The ultraviolet tube of an insect lamp plugs into a socket at its upper end. Its lower end needs a support that stops it swinging when the robot underneath drives over rough grass.

The tube is 28 mm in diameter, weighs 70 g and ends 52 mm above the roof. The lamp's base below it is a flat nylon disc of 48 mm, its top 6 mm above the roof and on the same axis. There is a 4 mm hole in its middle, open from below, where a counterbore of 8 mm, 3.2 mm deep, takes a screw's head.

Jolts push the tube's end sideways with up to 5 N. The tube goes in from above and shouldn't rattle hard or be pinched. Cover little of the glass, since the light is what attracts the insects. The support stands in ultraviolet light and rain. One per lamp, 40 a year.

Three slim fingers hold the tube and hide less of it than a cup would, and rain runs out between them. The shape would need a mould or several milling set-ups, so I sinter it from PA12, coloured black. It isn't painted, so the ultraviolet light will age it in time.

A round stem, 22 mm thick, rises 43 mm from the base, to 49 mm above the roof, and the tube's end rests on a pad on top of it. A 2.8 mm pilot hole, 14 mm deep, takes one tapping screw from below.

Three arms, 7 mm wide, carry the fingers. They stand 0.3 mm off the glass, which allows for the tolerance of the tube's diameter and avoids pinching it from the sides. They reach 22 mm up the tube, so 25 mm of each stands free above its arm, and are 3.2 mm thick. If one finger takes the whole 5 N at its tip, it bends with 125 N mm, or 10 MPa, a fraction of what PA12 bears.

Endwise a bare stem that reached up to the tube would leave it no play: the tube's upper end is home in the socket, so one 1 mm too long would be pinched. The top of the stem and arms therefore lies 3 mm below the tube's end, and carries a pad of soft closed-cell silicone foam, 4 mm thick and 20 mm across, stuck on with silicone adhesive. The tube squeezes it by 1 mm, which leaves room for 1 mm of error either way. The pad isn't drawn in the model.

The model, in build123d:

```python
"""Tube holder."""

from build123d import *

LAMP_BASE_T = 6
TUBE_D, TUBE_Z = 28, (52, 255)
STEM_TOP = TUBE_Z[0] - 3  # under a pad of silicone foam, 20 across and 4 thick, which the tube squeezes by 1
UP = (Align.CENTER, Align.CENTER, Align.MIN)
CUT = Mode.SUBTRACT

with BuildPart() as holder:
    with Locations((0, 0, LAMP_BASE_T)):
        Cylinder(11, STEM_TOP - LAMP_BASE_T, align=UP)
        Cylinder(1.4, 14, align=UP, mode=CUT)
    with Locations((0, 0, STEM_TOP - 6)):
        with PolarLocations(0, 3):
            Box(TUBE_D / 2 + 3.5, 7, 6, align=(Align.MIN, Align.CENTER, Align.MIN))
        with PolarLocations(TUBE_D / 2 + 0.3, 3):
            Box(3.2, 7, 31, align=(Align.MIN, Align.CENTER, Align.MIN))

result = holder.part
```
